- Keeps a through bolt from crushing a box beam under the deck of a small aircraft.
- The beam is 70 mm high and 25 wide with 3 mm walls. The sleeve stands upright in it, on the beam's centre line.
- An M6 bolt passes through, tightened to 10 N m. Sheets of 2.5 mm above and 2 mm below lie on the beam, with 6.6 mm holes.
- Both sheets must bear on beam and sleeve together.
- 3.6 mm power wires run along the beam and have to pass the sleeve on both sides.
- Six needed per year.

At 10 N m an M6 bolt pulls with about 10/(0.2 × 0.006) = 8.3 kN, and the sleeve should be able to bear all of it. I turn it from 6061-T6 tube, 10 mm outside and 6.5 mm inside. Less the 0.2 mm chamfers, its end face is 39 mm², so it sees 212 MPa against 240 at yield.

A fatter sleeve would relax that, but the beam is only 19 mm wide inside. At 10 mm it leaves 4.5 mm on each side for a 3.6 mm wire.

The length is 70 mm, flush with both faces of the beam. Drawn tube varies a little, so each batch is faced to the measured height of its beams. The chamfers are on the outer edges, to lead the sleeve into its holes, where it is bonded.

CAD program (CadQuery, mm):

```python
"""Deck sleeve."""

import cadquery as cq

BEAM_H = 70
BIG_SLEEVE_D = 10
BIG_SLEEVE_BORE = 6.5
SLEEVE_CHAMFER = 0.2


def sleeve(d, bore, length):
    return (
        cq.Workplane("XY")
        .circle(d / 2)
        .extrude(length)
        .faces("<Z or >Z")
        .edges()
        .chamfer(SLEEVE_CHAMFER)
        .faces(">Z")
        .workplane()
        .hole(bore)
    )


DECK_SLEEVE = BIG_SLEEVE_D, BIG_SLEEVE_BORE, BEAM_H

result = sleeve(*DECK_SLEEVE)
```
